Two stacked circuit boards on a robot's back need a shield against knocks and fingers. It goes on over leads that are already plugged in, and must let warm air out. 500 a year.

Datum: middle of the boards on the flat back panel; x to the robot's left, y down, z out of the panel.
- Boards: 35 x 45 mm; the highest plug reaches z 25.8.
- Radio receiver: 18 x 14 x 6 mm at (-27, 19.5).
- Two grommets: 18 mm across, 2 mm high, at (±34.5, -9).
- Threads in the panel: four M2, at x ±41, y ±24.
- Leads leave at both sides in bundles 10.5 mm wide and 4 mm thick, centred on y 5.1. The left one's middle is at z 10.4, the right one's at z 22.
- Sockets on the panel begin at y 29, below the boards. The panel is 91 mm wide; its upper edge is at y -28.5, and between x ±41 at y -34.5, where a lip stands out 6.5 mm.

A deep box with rounded corners would need many folds and seams in sheet. Moulded ABS gives it in one tough piece, so it earns a mould.

The body is 91 x 57 mm and 29 mm high, with 1.2 mm walls. That leaves 2 mm over the highest plug. All sides taper 3° to leave the mould.

The leads are in place before the cover, so each side has a slot that is open at the rim and simply drops over its bundle. The left slot is 13 mm high and the right one 24.6 mm, because the bundles leave at different heights. Open slots also form along the mould's draw and need no slides.

A plain right slot would let a finger in: below its bundle it would leave a gap 20 mm high and 12 to 14 mm wide. So a bar hangs down the middle of this slot to the panel. It leaves two gaps, 6.1 to 7.6 mm wide below the leads, too narrow for a fingertip of 12 mm. Four of the eight leads pass on each side of it. They come from plugs 2.54 mm apart, and are parted by hand as the cover goes on; the wiring's designer is asked to leave 3 mm between the two fours here.

The bar is 4 mm deep, and 2.5 mm thick at the top of the slot. A finger that pushes it with 10 N, 6 mm above the panel, has a lever of 18.6 mm and stresses it to 28 MPa; ABS yields at about 40. The thick root may leave a slight sink mark outside.

At each corner the wall steps in round the screw, leaving a thin ear on the panel. Short screws then do, and their heads stay within the outline.

Five slots of 40 x 2.5 mm in the outer face let the air out, again along the draw.

The part in build123d (millimetres):

```python
"""Back cover. Shields the boards and the receiver"""

import math
from build123d import *

WIDE_2 = 2.6  # holes for the M2 screws
EYE = 9  # radius of an "eye", a round end that an outline can have; this part has none
TORSO_X = 45.5
BOARD_T = 1.6
BOARD_Z = 57
STANDOFFS = (5, 10)
LEVELS = {"left": STANDOFFS[0], "right": STANDOFFS[0] + BOARD_T + STANDOFFS[1]}
PITCH = 2.54
CHANNELS = 12
COVER, COVER_WALL, COVER_DRAFT, COVER_CORNER = (2 * TORSO_X, 57, 29), 1.2, 3, 4
COVER_EARS, COVER_POCKET = (82, 48), 3  # the screws, and the room round each
COVER_BAR = (4, 1.5)  # in the right slot: how deep, and the taper of its flanks
CORE_PITCH = 1.3
LOOM_LEADS = 8
LOOM_Z = BOARD_Z + (LOOM_LEADS - CHANNELS) / 2 * PITCH
LOOM = (LOOM_LEADS * CORE_PITCH + 0.1, 3 * CORE_PITCH + 0.1)
LOOM_LEVELS = {side: level + BOARD_T + 1.5 * PITCH for side, level in LEVELS.items()}


def touch(point, centre, hand):
    """Where a line from the point touches the eye about that centre."""
    away = point - centre
    return centre + away.normalized().rotate(Axis.Z, hand * math.degrees(math.acos(EYE / away.length))) * EYE


def outline(corners):
    """A face through corners (x, y), (x, y, radius) or (x, y, "eye"), listed anticlockwise if it has an eye."""
    at, turns = [Vector(c[0], c[1]) for c in corners], []
    kinds = [c[2] if len(c) > 2 else 0 for c in corners]
    for k, kind in enumerate(kinds):
        here, before, after = at[k], at[k - 1], at[(k + 1) % len(at)]
        if kind == "eye":
            start, end = touch(before, here, 1), touch(after, here, -1)
            turns.append((start, here + (end - start).normalized().rotate(Axis.Z, -90) * EYE, end))
            continue
        back = ((touch(here, before, -1) if kinds[k - 1] == "eye" else before) - here).normalized()
        on = ((touch(here, after, 1) if kinds[(k + 1) % len(at)] == "eye" else after) - here).normalized()
        half = math.radians(back.get_angle(on)) / 2
        turns.append((here + back * kind / math.tan(half), here + (back + on).normalized() * kind * (1 / math.sin(half) - 1), here + on * kind / math.tan(half)) if kind else (here,))
    with BuildSketch() as sketch:
        with BuildLine():
            for last, turn in zip([turns[-1], *turns], turns):
                Line(last[-1], turn[0])
                if len(turn) > 1:
                    ThreePointArc(*turn)
        make_face()
    return sketch.sketch


def mirrored(corners):
    """The corners of a right half, followed by those of the left."""
    return [*corners, *[(-c[0], *c[1:]) for c in reversed(corners) if c[0]]]


def four(wide, high):
    return [(i * wide / 2, j * high / 2) for i in (-1, 1) for j in (-1, 1)]


def cover_shell(inset=0.0):
    """The back cover's drafted body with a pocket at each corner, or the room in it; its rim is z = 0."""
    x, y, corner = COVER[0] / 2 - inset, COVER[1] / 2 - inset, COVER_CORNER - inset
    pocket_x, pocket_y = (pitch / 2 - COVER_POCKET - inset for pitch in COVER_EARS)
    upper = [(x, pocket_y, corner), (pocket_x, pocket_y, COVER_POCKET + inset), (pocket_x, y, corner)]
    plan = outline(mirrored([*[(u, -v, radius) for u, v, radius in reversed(upper)], *upper]))
    with BuildPart() as shell:
        extrude(plan, COVER[2] - inset, dir=(0, 0, 1), taper=COVER_DRAFT)
        fillet(shell.faces().sort_by(Axis.Z)[-1].edges(), 2.2 - inset)
    return shell.part


def cover_ears():
    with BuildPart() as ears:
        with BuildSketch():
            RectangleRounded(*COVER[:2], COVER_CORNER)
        extrude(amount=COVER_WALL, taper=COVER_DRAFT)
    return ears.part


def cover_notches():
    """A slot in each side, as high as that side's loom. The right one is wider, for its bar."""
    half, slots = LOOM[0] / 2 + 0.5, {}
    for hand, level in zip((1, -1), LOOM_LEVELS.values()):
        high, wide = level + LOOM[1] / 2 + 0.6, half + (COVER_WALL if hand < 0 else 0)
        slots[hand] = outline([(BOARD_Z - LOOM_Z + y, *rest) for y, *rest in mirrored([(wide + high * math.tan(math.radians(COVER_DRAFT)), 0), (wide, high, 1)])])
    with BuildPart() as notches:
        for hand, slot in slots.items():
            extrude(Plane.YZ.offset(hand * COVER_EARS[0] / 2) * slot, 10, dir=(hand, 0, 0))
    return notches.part


def cover_bar():
    """Parts the right slot, to keep fingers out below the leads. It reaches out past the wall, which trims it."""
    (deep, taper), foot, high = COVER_BAR, COVER_WALL / 2, COVER[2] - COVER_WALL / 2
    inner = Plane((deep - COVER[0] / 2, BOARD_Z - LOOM_Z, 0), (0, 1, 0), Vector(1, 0, 0).rotate(Axis.Y, COVER_DRAFT))
    face = outline(mirrored([(foot, 0), (foot + high * math.tan(math.radians(taper)), high)]))
    with BuildPart() as bar:
        extrude(inner * face, 10, dir=-inner.z_dir)
    return bar.part


outside, ears, room, notches, bar = cover_shell(), cover_ears(), cover_shell(COVER_WALL), cover_notches(), cover_bar()
with BuildPart() as hollow:  # the room and both slots, less the bar
    add(room)
    add(notches)
    add(bar, mode=Mode.SUBTRACT)
with BuildPart() as cover:
    add(outside)
    add(ears)
    add(hollow.part, mode=Mode.SUBTRACT)
    with Locations(*four(*COVER_EARS)):
        Hole(WIDE_2 / 2)
    with BuildSketch(Plane.XY.offset(COVER[2])):  # vents
        with GridLocations(1, 7, 1, 5):
            SlotOverall(40, 2.5)
    extrude(amount=-COVER_WALL, mode=Mode.SUBTRACT)

result = cover.part
```
